The sensor housing of an outdoor robot vehicle is split lengthwise, and this is its front half. It keeps rain off cameras, cables and two satellite antennas, which must receive through it.

Datum: middle of the housing's underside; x sideways, −y forward, z up.

- The rear half meets it at y = 0.
- A separate lower panel reaches up to z = 71. Its half width is 346, narrowing to 322 at the top.
- Beside that panel, a separate foot closes each end from below, up to z = 9.8. Its lip stands inside the wall up to z = 18.
- Lidars, 103 mm across: one upright in the middle, z = 176 to 248; two tilted outward 30°, with top centres at x = ±382, z = 188.
- Camera faces, 32 × 36 mm: one at y = −157, z = 94; two at x = ±396, y = −93, z = 84, looking 30° forward of sideways.
- Posts, 60 mm across, at x = ±362, up to z = 20.
- Glued brackets: x = ±305, z = 91.
- It comes off alone, with its cameras.
- −20 to 60 °C. 40 a year.

The antennas rule out metal. At 40 a year I form the half in ABS with a 4 mm wall, rout it and paint it.

Its walls flare outward by 14° going up, so the housing is narrower at its mouth than above. In one piece it would lock onto the tool. Split at y = 0, each half opens toward the joint and comes free.

The crown stands at 200 mm in the middle and falls to 141 mm at x = 360, to follow the tilted lidars. Half openings let them through: 105 mm round in the middle, and slots 94 mm across and 106 mm from front to back at the sides. The camera windows are 37 mm high. The front one is 33 mm wide, 0.5 mm clear all round; the corner ones are 38 mm wide because those cameras look out at an angle.

Near the underside the end wall would almost touch the posts, so it bulges round each at a 46 mm radius. The lower panel's cut-out has a 0.3 mm gap.

As drawn, rain runs in round the lidars: the gap is 1 mm at the middle one and about 2 mm at the tilted ones, and nothing fills it yet. So, before the half is made, I ask the designer of the lidars' mounting to glue a ring of soft closed-cell EPDM foam, 12 mm wide and 15 mm high, round the foot of each lidar, where it presses against the crown from below. The crown's underside stands up to 5.5 mm off the tilted lidars, which leaves the ring a lap of 6.5 mm. Round the middle lidar that underside lies 4 mm lower in front than at the sides: a level ring, squeezed by 3 mm in front, would miss the crown by 1 mm at the sides. Each ring therefore follows the crown, and is squeezed by 3 mm all round: at the middle lidar its lower edge lies 4 mm above the lidar's underside in front, and 8 mm at the sides. Its outer upper edge is bevelled by 3 mm, so that the half slides on over it, and off again forward.

CAD program (FreeCAD, mm):

```python
"""Bar front."""

import math
import FreeCAD as App
import Part
from FreeCAD import Vector

BODY_X = 493
JOINT_GAP = 0.18
BAR_X, BAR_DEPTH, BAR_END_R, BAR_CORNER_R = 394, 127, 200, 45  # half sizes of the underside
BAR_FLARE, BAR_EDGE_R, BAR_WALL = 14, 10, 4
BAR_CROWN_STEP = 60  # the crown's ridge and its fall to each side, at steps from the middle
BAR_CROWN = [(200, 46), (200, 46), (199, 46), (197, 46), (191, 45), (174, 44), (141, 41), (101, 37), (60, 34)]
BAR_FALL_Y = 165  # where that fall is measured
BAR_CROWN_R = 9  # the housing is formed in two halves that meet along its ridge
SIDE_OPENING = (354, 47)  # middle and half width of the opening for a side lidar
CORNER_WINDOW, WINDOW_R = (378, 91, 38), 3.2  # depth, middle and width of the window for a corner camera
FASCIA_H, FASCIA_X, FASCIA_TOP_X, FASCIA_R = 71, 346, 322, 24
POST_X = 362
POST_BOSS_R = 46
POST_BOSS_H = 64
LIDAR_D = 103
LIDAR_TOP_Z = 248
CAMERA_W = 32
CAMERA_H = 36
CAMERA_L = 32
FRONT_CAMERA = (0, -157, 94)
CORNER_CAMERA = (396, 93, 84)
SIDES = (1, -1)


def tan(degrees):
    return math.tan(math.radians(degrees))


def cos(degrees):
    return math.cos(math.radians(degrees))


def block(x, y, z):
    """A box between two values on each axis."""
    return Part.makeBox(*[abs(b - a) for a, b in (x, y, z)], Vector(min(x), min(y), min(z)))


def bar_plan(z, inset):
    grown = z * tan(BAR_FLARE) - inset / cos(BAR_FLARE)
    end_x = BAR_X - BAR_END_R
    corner_y = BAR_DEPTH - BAR_CORNER_R
    reach = BAR_END_R - BAR_CORNER_R  # from the middle of an end's arc to that of a corner's
    corner_x = end_x + math.sqrt(reach**2 - corner_y**2)
    turn = math.asin(corner_y / reach)

    def arc(x, y, radius, start, end):
        return Part.ArcOfCircle(Part.Circle(Vector(x, y, z), Vector(0, 0, 1), radius), start, end).toShape()

    end_r, corner_r, depth = BAR_END_R + grown, BAR_CORNER_R + grown, BAR_DEPTH + grown
    return Part.Wire([
        arc(end_x, 0, end_r, -turn, turn),
        arc(corner_x, corner_y, corner_r, turn, math.pi / 2),
        Part.LineSegment(Vector(corner_x, depth, z), Vector(-corner_x, depth, z)).toShape(),
        arc(-corner_x, corner_y, corner_r, math.pi / 2, math.pi - turn),
        arc(-end_x, 0, end_r, math.pi - turn, math.pi + turn),
        arc(-corner_x, -corner_y, corner_r, math.pi + turn, 1.5 * math.pi),
        Part.LineSegment(Vector(-corner_x, -depth, z), Vector(corner_x, -depth, z)).toShape(),
        arc(corner_x, -corner_y, corner_r, 1.5 * math.pi, 2 * math.pi - turn),
    ])


def bar_tub(inset):
    """The bar's flaring walls, as a solid."""
    return Part.makeLoft([bar_plan(z, inset) for z in (inset, LIDAR_TOP_Z)], True, True)


def bar_body(inset):
    """The tub under its crown, which arches both ways, with a boss for each post."""
    reach, rows = 200, BAR_CROWN[:0:-1] + BAR_CROWN
    sections = []
    for k, (ridge, fall) in enumerate(rows):
        before, after = max(k - 1, 0), min(k + 1, len(rows) - 1)
        sag = fall * (reach / BAR_FALL_Y) ** 2
        slope = (rows[after][0] - rows[before][0]) / (BAR_CROWN_STEP * (after - before))
        radius, depth = (reach**2 + sag**2) / (2 * sag), inset * math.hypot(1, slope)
        edge = ridge - radius + math.sqrt((radius - depth) ** 2 - reach**2)
        x = (k + 1 - len(BAR_CROWN)) * BAR_CROWN_STEP
        left, right = Vector(x, -reach, edge), Vector(x, reach, edge)
        arch = Part.Arc(left, Vector(x, 0, ridge - depth), right).toShape()
        sides = Part.makePolygon([right, Vector(x, reach, -30), Vector(x, -reach, -30), left])
        sections.append(Part.Wire([arch, *sides.Edges]))
    solid = Part.makeLoft(sections, True, False, False, 8)
    solid = solid.common(bar_tub(inset)).removeSplitter()
    crown = max(solid.Faces, key=lambda face: face.CenterOfMass.z)
    solid = solid.makeFillet(BAR_CROWN_R - inset, crown.Edges)
    bosses = [Part.makeCylinder(POST_BOSS_R - inset, POST_BOSS_H, Vector(side * POST_X, 0, inset)) for side in SIDES]
    return solid.fuse(bosses).removeSplitter()


def fascia_outline(gap=0):
    """The dark panel, seen from the front."""
    lean = (FASCIA_X - FASCIA_TOP_X) / (FASCIA_H - BAR_EDGE_R)
    x, top_x, top_z, radius = FASCIA_X + gap, FASCIA_TOP_X + gap - lean * gap, FASCIA_H + gap, FASCIA_R + gap
    # the rounded upper corner, from the top edge to the leaning side
    turn = math.atan2(top_z - BAR_EDGE_R, x - top_x)
    trim = radius * math.tan(turn / 2)
    corner = [
        (top_x - trim, top_z),
        (top_x - trim + radius * math.sin(turn / 2), top_z - radius + radius * math.cos(turn / 2)),
        (top_x + trim * math.cos(turn), top_z - trim * math.sin(turn)),
    ]
    right = [Vector(px, 0, pz) for px, pz in corner]
    left = [Vector(-px, 0, pz) for px, pz in corner]
    lower = Part.makePolygon([
        right[2],
        Vector(x, 0, BAR_EDGE_R),
        Vector(x, 0, -20),
        Vector(-x, 0, -20),
        Vector(-x, 0, BAR_EDGE_R),
        left[2],
    ])
    return Part.Face(Part.Wire([
        Part.Arc(*right).toShape(),
        *lower.Edges,
        Part.Arc(*left[::-1]).toShape(),
        Part.LineSegment(left[0], right[0]).toShape(),
    ]))


def lidar_openings():
    """In the crown, seen from above; a foam ring round each lidar must close the gap from below."""
    z = FASCIA_H + 20
    openings = [Part.Face(Part.Wire(Part.makeCircle(LIDAR_D / 2 + 1, Vector(0, 0, z))))]
    half_width, half_length = SIDE_OPENING[1], (LIDAR_D + 3) / 2
    y = half_length - half_width
    for side in SIDES:
        x = side * SIDE_OPENING[0]
        a, b = Vector(x + half_width, y, z), Vector(x - half_width, y, z)
        c, d = Vector(x - half_width, -y, z), Vector(x + half_width, -y, z)
        openings.append(Part.Face(Part.Wire([
            Part.Arc(a, Vector(x, half_length, z), b).toShape(),
            Part.LineSegment(b, c).toShape(),
            Part.Arc(c, Vector(x, -half_length, z), d).toShape(),
            Part.LineSegment(d, a).toShape(),
        ])))
    return openings


def camera_window(x, y, z):
    """A cut with rounded corners, 2 * CAMERA_L long, with its middle at height z."""
    window = block(x, y, (z - (CAMERA_H + 1) / 2, z + (CAMERA_H + 1) / 2))
    return window.makeFillet(WINDOW_R, [e for e in window.Edges if abs(e.Length - 2 * CAMERA_L) < 0.01])


def bar_windows(camera):
    """For the middle camera and the two at the corners, each from the plane where its cut ends."""
    depth, middle, width = CORNER_WINDOW
    corners = [
        camera_window(
            (side * depth, side * (depth + 2 * CAMERA_L)),
            (-middle - width / 2, -middle + width / 2),
            CORNER_CAMERA[2],
        )
        for side in SIDES
    ]
    half_width = (CAMERA_W + 1) / 2
    return [camera_window((-half_width, half_width), (-BAR_DEPTH - 2 * CAMERA_L, -BAR_DEPTH), camera[2]), *corners]


def bar_shell(camera):
    """Half of the housing, on the side of -y."""
    shell = bar_body(0).cut(bar_body(BAR_WALL))
    shell = shell.common(block((-BODY_X, BODY_X), (-BODY_X, -JOINT_GAP / 2), (BAR_EDGE_R, LIDAR_TOP_Z)))
    shell = shell.cut(fascia_outline(0.3).extrude(Vector(0, -2 * BAR_DEPTH, 0)))
    for opening in lidar_openings():
        shell = shell.cut(opening.extrude(Vector(0, 0, LIDAR_TOP_Z)))
    for window in bar_windows(camera):
        shell = shell.cut(window)
    return shell.removeSplitter()


def make_bar_front():
    return bar_shell(FRONT_CAMERA)


result = make_bar_front()
Part.show(result)
```
